Design the jet nozzle of a two-stage air ejector: it may pass no more than 2.2 Nl/s at 6 bar, must stand 7 bar, and needs its flow repeatable over 6,000 pieces a year. Take its upstream end as zero. The nose slides 6.8 mm into a 12 mm bore and seals there on a 9.5 × 1.5 O-ring, and a strainer disc of 8 × 1 mm sits in its mouth. At 9.5 mm the next nozzle begins, with a sleeve of 12.1 mm bore and 14.75 mm outside whose two hooks span 10.9 mm and are 1.8 mm long. That nozzle's 6 mm bell mouth starts at 24 mm, and suction air must reach the gap in front of it. The whole slides through a housing bore of 18.5 mm.

Air use hangs on one diameter, so this nozzle is metal: 6061-T6, turned. The throat is 1.4 mm across and 0.8 mm long. Choked at 6 bar it passes about 1.9 Nl/s with a discharge coefficient of 0.89, and ±0.01 mm moves that by only 1.4 %. Few boring bars enter so fine a hole, so the throat and its flare are circled to size on a mill.

The flare opens to 2 mm over 3 mm, 5.7° a side. That doubles the area, which suits about Mach 2.2.

Outside, the nose is 11.9 mm with a groove for the O-ring. An 18 mm flange sets the depth of the next sleeve. The 11.9 mm spigot has a groove 10.6 mm across and 2 mm wide for the hooks. The jet then tapers from 6 to 3.6 mm, which leaves room for suction air, and ends 1.5 mm short of the bell mouth. The strainer rests on a shoulder, so the feed holds it in.

The model, in build123d:

```python
"""First nozzle."""

from math import radians, tan
from build123d import *

LEAD_IN, HOLE_LEAD_IN = 0.4, 0.3
LONG_LEAD_IN = 1  # on edges that go into the housing blind
GLAND_W = 2
GLAND_DEPTH = 1.2
GLAND_LAND = 2  # from the nose's end to its O-ring groove
SEAT_D = 12
CARTRIDGE_D = 18
SPIGOT_L = 6
NOSE_D, NOSE_L = 11.9, 7.5
FIRST_FLANGE_T, FIRST_SPIGOT_D = 2, 11.9
CATCH_D, CATCH_W = 10.6, 2  # groove for the middle nozzle's hooks
JET_ROOT_D, JET_TIP_D, JET_L = 6, 3.6, 7
FEED_D, FEED_MOUTH_D, DRILL_POINT = 3, 6.5, 118
THROAT_D, THROAT_L = 1.4, 0.8  # passes 1.9 Nl/s at 0.6 MPa, with a discharge coefficient of 0.89
JET_EXIT_D, FLARE_L = 2, 3  # a Laval flare of 5.7 degrees a side, to Mach 2.2
FIRST_L = NOSE_L + FIRST_FLANGE_T + SPIGOT_L + JET_L
THROAT_Z = FIRST_L - FLARE_L - THROAT_L
STRAINER_D = 8
STRAINER_SEAT_L = 1.3


def section(*corners):
    """The half section of a round feature, from (diameter, z) corners; a third number rounds that corner."""
    with BuildSketch(Plane.XZ) as half:
        Polygon(*[(d / 2, z) for d, z, *_ in corners], align=None)
        for d, z, *radius in corners:
            if any(radius):
                fillet(half.vertices().sort_by_distance((d / 2, z, 0))[0], *radius)
    return half.sketch


def ring(inner, outer, start, end):
    """The half section of a groove or collar."""
    return section((inner, start), (outer, start), (outer, end), (inner, end))


shoulder, nose_gland_d = NOSE_L + FIRST_FLANGE_T, SEAT_D - 2 * GLAND_DEPTH
spigot_end = shoulder + SPIGOT_L
with BuildPart() as nozzle:
    revolve(section((0, 0), (NOSE_D - 2 * LEAD_IN, 0), (NOSE_D, LEAD_IN), (NOSE_D, NOSE_L), (CARTRIDGE_D - 2 * LONG_LEAD_IN, NOSE_L), (CARTRIDGE_D, NOSE_L + LONG_LEAD_IN),
                    (CARTRIDGE_D, shoulder - LEAD_IN), (CARTRIDGE_D - 2 * LEAD_IN, shoulder), (FIRST_SPIGOT_D, shoulder), (FIRST_SPIGOT_D, spigot_end - LEAD_IN),
                    (FIRST_SPIGOT_D - 2 * LEAD_IN, spigot_end), (JET_ROOT_D, spigot_end), (JET_TIP_D, FIRST_L), (0, FIRST_L)), Axis.Z)
    revolve(ring(nose_gland_d, NOSE_D, GLAND_LAND, GLAND_LAND + GLAND_W), Axis.Z, mode=Mode.SUBTRACT)
    revolve(ring(CATCH_D, FIRST_SPIGOT_D, shoulder, shoulder + CATCH_W), Axis.Z, mode=Mode.SUBTRACT)

    # The strainer's seat, the feed bore, and the cone, throat and flare of the Laval nozzle
    cone_z = THROAT_Z - (FEED_D - THROAT_D) / 2 / tan(radians(DRILL_POINT / 2))
    revolve(section((0, 0), (STRAINER_D + 2 * HOLE_LEAD_IN, 0), (STRAINER_D, HOLE_LEAD_IN), (STRAINER_D, STRAINER_SEAT_L), (FEED_MOUTH_D, STRAINER_SEAT_L),
                    (FEED_D, STRAINER_SEAT_L + (FEED_MOUTH_D - FEED_D) / 2), (FEED_D, cone_z), (THROAT_D, THROAT_Z), (THROAT_D, THROAT_Z + THROAT_L),
                    (JET_EXIT_D, FIRST_L), (0, FIRST_L)), Axis.Z, mode=Mode.SUBTRACT)

result = nozzle.part
```
